Between a gripper's piston and its rod, one piece must set their distance and also end the opening stroke. Heights count from the bottom of a pilot in the piston, 17 mm across and 1 mm deep: the rod's end, 11.94 mm across with a 0.4 mm taper, stands at 14.6 mm, and a fixed boss, a ring from 12.6 to 16.9 mm round the rod, lies at 24.5 mm when closed and must stop the piston after 7.15 mm. An M5 screw through the middle clamps all three with about 5 kN, its clearance must not join the air chambers on the piston's two sides at 6.5 bar, and a spring with an 18.1 mm bore surrounds the piece. The stop takes 564 N; the yearly need is 1,500.

This is a clamped column with a stop face on top, simple to turn from bar. The rod's end bears on a ring only 8.1 to 11.1 mm across, so the screw presses it with 5,000 / 46 = 109 MPa; 7075-T6 bears that easily.

- The length follows from the stop: 24.5 − 7.15 = 17.35 mm. The top face meets the boss with 564 / 84 = 7 MPa.
- A 12 mm counterbore, 2.75 mm deep, takes the rod's end at 14.6 mm and centres it.
- The outside is 16.9 mm, which fits the pilot and stays 0.6 mm clear of the spring.
- Air could creep along the screw from one chamber to the other. Each clamped face therefore has a seat, 8.1 mm across and 0.75 mm deep, for a 6 × 1 O-ring.
- The 5.5 mm hole clears the screw, and chamfers of 0.3 mm ease both ends into place.

CAD program (FreeCAD, mm):

```python
"""Spacer."""

import math

import FreeCAD as App
import Part
from FreeCAD import Vector

EDGE = 0.3  # broken edges and small lead-ins
STROKE = 6.0  # of each jaw
WEDGE_ANGLE = 40  # of the slopes, from the axis
WEDGE_RATIO = math.tan(math.radians(WEDGE_ANGLE))
PISTON_STROKE = round(STROKE / WEDGE_RATIO, 2)
CHANNEL_FLOOR = 20.3
ROD_BORE_D = 12.0
BOSS_LOW = 14.5
SEAT_DEPTH = 0.75
BASE_H = 19.0
CHAMBER_FLOOR = 5.0
M5_CLEAR = 5.5
WEDGE_Z = CHANNEL_FLOOR + 0.3  # its place in the housing when closed
ROD_L = 16.0
PISTON_FLOOR = 5.0
PILOT_D = 17.0
PILOT_DEPTH = 1.0
SPACER_D, HUB_SEAT_D = PILOT_D - 0.1, 8.1  # seats for O-rings 6 x 1
SPACER_Z = CHAMBER_FLOOR + PISTON_FLOOR - PILOT_DEPTH
SPACER_L = BASE_H + BOSS_LOW - PISTON_STROKE - SPACER_Z  # it meets the boss when the jaws are open
SPACER_SEAT = BASE_H + WEDGE_Z - ROD_L - SPACER_Z


def hole(d, depth, z, mouth=0.0):
    """Tool: a hole down from height z, its mouth chamfered."""
    tool = Part.makeCylinder(d / 2, depth, Vector(0, 0, z - depth))
    if mouth:
        tool = tool.fuse(Part.makeCone(d / 2, d / 2 + mouth, mouth, Vector(0, 0, z - mouth)))
    return tool


spacer = Part.makeCylinder(SPACER_D / 2, SPACER_L)
spacer = spacer.makeChamfer(EDGE, [e for e in spacer.Edges if isinstance(e.Curve, Part.Circle)])
spacer = spacer.cut(hole(ROD_BORE_D, SPACER_L - SPACER_SEAT, SPACER_L, EDGE))
spacer = spacer.cut(hole(M5_CLEAR, SPACER_L, SPACER_L))

# A ring at each end shuts the screw's hole, which would join the two chambers
for z in (SPACER_SEAT, SEAT_DEPTH):
    spacer = spacer.cut(hole(HUB_SEAT_D, SEAT_DEPTH, z))

result = spacer
Part.show(result)
```
